Two tube cartridges snap onto a pump head side by side, several times a day. This part is the catch for their sprung plastic latches.

- It spans two plastic plates, each 10 mm thick and 16.4 mm apart. Each has a notch, open to the side, 6.0 mm deep and 6.2 mm high. In the middle of each notch floor is a 2 mm hole for a screw, 7 mm deep; the holes are 26.4 mm apart.
- The latches fill the gap between the plates and hang level with the notch floors. Their barbs reach 1.4 mm outward, 3 mm below the notch centre, and their upper faces rise outward at 15°.
- Each barb pulls up with about 9 N. This tends to bend the latch off the catch with up to 0.17 of the pull, and it must hold without friction.
- A release trigger stops against the underside with up to 35 N.
- Nothing may stand out beyond the plates.
- Water and ethanol may drip on it.
- Yearly need: 2,000.

A bright 6 mm square bar of 304 stainless fits the notches as bought, lies flush with the plates' edge and needs no coating against water or ethanol. It is sawn to 36.4 mm, the width over both plates.

The barbs' seat is milled into the lower inner edge at 15°, to match the barbs. The slope draws each latch in with tan 15° = 0.27 of its pull. That is more than the 0.17 that bends it off, so the catch holds without friction.

The seat is 1.9 mm wide for a barb of 1.4 mm. It keeps this width for 18.4 mm, 1 mm past the gap at each end. The last 7 mm of the bar stay square and sit in the notches.

The trigger's stop load bends the bar by at most 35 × 26.4 / 4 = 231 N mm between its screws. At the seat about 34 mm³ of section modulus remains, so the stress is 7 MPa.

Two countersunk screws hold the bar. Their 4.7 mm countersinks leave 0.65 mm of face on either side.

The part in CadQuery (millimetres):

```python
"""Latch bar."""

import cadquery as cq

PLATE_T, GAP = 10, 16.4
HEAD_L = 2 * PLATE_T + GAP
BAR = 6
BAR_SEAT = 2
BAR_SEAT_L = GAP + 2
BAR_SCREW = (2.5, 4.7, 12)  # thread, head, length
UNDERCUT = 15  # of barb and bar, so that the load draws the latch in

# the barbs' seat
seat = (
    cq.Workplane("XY", origin=(-BAR / 2, HEAD_L / 2, -BAR / 2))
    .transformed(rotate=(0, -UNDERCUT, 0))
    .slot2D(BAR_SEAT_L + 2 * BAR_SEAT, 2 * BAR_SEAT, 90)
    .extrude(-2)
)

bar = (
    cq.Workplane("XY")
    .box(BAR, HEAD_L, BAR, centered=(True, False, True))
    .copyWorkplane(cq.Workplane("YZ", origin=(BAR / 2, 0, 0)))
    .pushPoints([(PLATE_T / 2, 0), (HEAD_L - PLATE_T / 2, 0)])
    .cskHole(2 * 1.35, BAR_SCREW[1], 90)
    .cut(seat)
)

result = bar
```
